- Iron core of a magnetic bearing that centres a shaft spinning at 21,000 rpm.
- Must pull at least 200 N along each of two axes, at 0° and 90°, either way.
- Shaft journal: laminated, 49 mm across, 25 mm long. The shaft can move 0.15 mm sideways before a touchdown bearing stops it.
- Coils: 100 turns each, up to 4 A, slid on from inside the bore. They need radii from 27.5 to 38.5 mm.
- Shrunk into an aluminium column with a 96 mm bore.
- Lead sleeves of 5.3 mm pass at radius 42 mm, at 45° and every 90°. Rods of 3 mm pass at radius 43.5 mm, ±124°.
- The field changes fast as the controller corrects the shaft.
- 600 a year, for use in vacuum.

A changing field would drive eddy currents through solid iron, so the core is a bonded stack of 0.35 mm electrical steel sheets, laser-cut and 25 mm high like the journal.

Eight straight poles, 10 mm wide, work in pairs about each axis. Without pole shoes, finished coils slide on from the bore. The 49.8 mm bore leaves a 0.4 mm gap, more than twice the shaft's free movement. At 4 A a coil gives about 1.2 T, and a pair's 500 mm² pulls about 260 N.

The yoke is 8 mm wide and carries 1.2 × 10 / 8 = 1.5 T. The lead and rod holes lie between pole pairs, where little flux passes. The 96.1 mm outside and the pole faces are ground in one holding, so the gap is even all round.

The part in FreeCAD (millimetres):

```python
"""Radial core."""

import math
import FreeCAD as App
import Part
from FreeCAD import Vector

CLEAR = {3: 3.4, 4: 4.5, 5: 5.5, 6: 6.6, 8: 9, 10: 11, 12: 13}
COLUMN_GRIP = 0.1  # shrink fit on the diameter, made at 150 C; the column grips steel up to 70 C at the least
MAGNET_GAP = 0.4
CORE_D, CORE_H, YOKE_BORE, POLES, POLE_W = 96, 25, 80, 8, 10  # 260 N an axis at 1.2 T, with 1.5 T in the yoke
WAYS = {"m": 5, "circle": 84, "count": 4, "start": 45}  # four ways for the leads, down through the stack
ROD_HOLE = 3.1
ROD_R = 43.5
ROD_ANGLE = 124
JOURNAL_D = 49


def polar(r, angle):
    return Vector(r * math.cos(math.radians(angle)), r * math.sin(math.radians(angle)), 0)


def spots(screws):
    return [polar(screws["circle"] / 2, screws["start"] + k * 360 / screws["count"])
            for k in range(screws["count"])]


def plain_holes(where, d):
    return [Part.makeCylinder(d / 2, CORE_H, p) for p in where]


SHRUNK_D = CORE_D + COLUMN_GRIP
ROD_SPOTS = [polar(ROD_R, side * ROD_ANGLE) for side in (1, -1)]
stock = 0

core = Part.makeCylinder(SHRUNK_D / 2 + stock, CORE_H)
core = core.cut(Part.makeCylinder(YOKE_BORE / 2, CORE_H))

# each pole runs from inside the journal's bore to 1 mm into the yoke
pole = Part.makeBox(YOKE_BORE / 4 + 1, POLE_W, CORE_H, Vector(YOKE_BORE / 4, -POLE_W / 2, 0))
poles = [pole.rotated(Vector(0, 0, 0), Vector(0, 0, 1), (k + 0.5) * 360 / POLES) for k in range(POLES)]
core = core.multiFuse(poles)
core = core.cut(Part.makeCylinder(JOURNAL_D / 2 + MAGNET_GAP - stock, CORE_H))

# between the pole pairs, where no flux passes
core = core.cut(plain_holes(spots(WAYS), CLEAR[WAYS["m"]]))
core = core.cut(plain_holes(ROD_SPOTS, ROD_HOLE))

result = core.removeSplitter()
Part.show(result)
```
